- Spreads the load of an upright on a concrete floor and holds it in place. One design is to serve two kinds of upright.
- Datum: the middle of the foot.
- First kind, two per machine: a platform post, 100 mm square, on the middle.
- Second kind, four per machine: the leg of a dust collector, an angle bent from 8 mm plate. Its outer faces lie at x = 96 and y = 96, and both its sides run back to -110.
- The floor takes M16 anchors, which must be reachable with a spanner once the upright is welded on.
- Load: up to 15 kN straight down, from a 6 t platform if four of its six posts bear.
- Dry hall floor.
- 120 a year in all.

I use a flat plate, 260 mm square and 10 mm thick, laser-cut from S235 and painted. The upright is welded on top.

The size follows from the collector's leg, which reaches from -110 to 96. The plate runs out to 130 on every side, so at least 20 mm is left for the weld.

Two 18 mm holes for M16 anchors lie 85 mm from the middle, on two neighbouring sides. They are on the sides away from the angle's faces: a hole at +85 would lie partly under the leg. Where they are, they fall inside the open angle, and also 26 mm clear of the square post, so a spanner gets at both.

Under the post, 15 kN spread over the plate is 0.22 N/mm². The plate juts out 80 mm, which gives 0.22 × 80² / 2 = 710 N mm per mm of width. At 10 mm thick that is 43 MPa.

The part in build123d (millimetres):

```python
"""Post foot."""

from math import atan2, cos, degrees, dist, radians, sin, tan
from build123d import *

ANCHOR_HOLE = 18
FOOT_T = 10
CUT = Mode.SUBTRACT
WAYS = {"X": (1, 0, 0), "Y": (0, 1, 0), "Z": (0, 0, 1)}


def across(axis, at):
    """The sketch plane square to an axis; its coordinates are (y, z), (x, z) or (x, y)."""
    return {"X": Plane.YZ.offset(at), "Y": Plane.XZ.offset(-at), "Z": Plane.XY.offset(at)}[axis]


def radial(r, angle, about=(0, 0)):
    return about[0] + r * cos(radians(angle)), about[1] + r * sin(radians(angle))


def heading(a, b):
    return degrees(atan2(b[1] - a[1], b[0] - a[0]))


def rectangle(u0, u1, v0, v1, r=0):
    return [(u0, v0, r), (u1, v0, r), (u1, v1, r), (u0, v1, r)]


def centred(u, v, r=0):
    return rectangle(-u, u, -v, v, r)


def outline(plane, corners):
    """A sketch through corners (u, v) or (u, v, radius)."""
    ends = []
    for before, p, after in zip([corners[-1], *corners], corners, [*corners[1:], corners[0]]):
        r = p[2] if len(p) > 2 else 0
        turn = (heading(p, after) - heading(before, p) + 180) % 360 - 180
        reach, rise = r * tan(radians(abs(turn) / 2)), r / cos(radians(turn / 2)) - r
        inward = heading(before, p) + turn / 2 + (90 if turn > 0 else -90)
        ends.append((radial(reach, heading(p, before), p), radial(rise, inward, p), radial(reach, heading(p, after), p)))
    with BuildSketch(plane) as sketch:
        with BuildLine():
            for (a, middle, b), following in zip(ends, [*ends[1:], ends[0]]):
                if dist(a, b) > 1e-6:
                    ThreePointArc(a, middle, b)
                if dist(b, following[0]) > 1e-6:
                    Line(b, following[0])
        make_face()
    return sketch.sketch


def prism(axis, corners, a, b, mode=Mode.ADD):
    extrude(outline(across(axis, a), corners), amount=b - a, dir=WAYS[axis], mode=mode)


def rounds(axis, centres, d, a, b, bore=0, mode=Mode.ADD):
    with BuildSketch(across(axis, a)) as sketch:
        with Locations(*centres):
            Circle(d / 2)
            if bore:
                Circle(bore / 2, mode=CUT)
    extrude(sketch.sketch, amount=b - a, dir=WAYS[axis], mode=mode)


def holes(axis, centres, d, a, b):
    rounds(axis, centres, d, a, b, mode=CUT)


with BuildPart() as part:
    prism("Z", centred(130, 130, 5), 0, FOOT_T)
    holes("Z", [(-85, 0), (0, -85)], ANCHOR_HOLE, 0, FOOT_T)

result = part.part
```
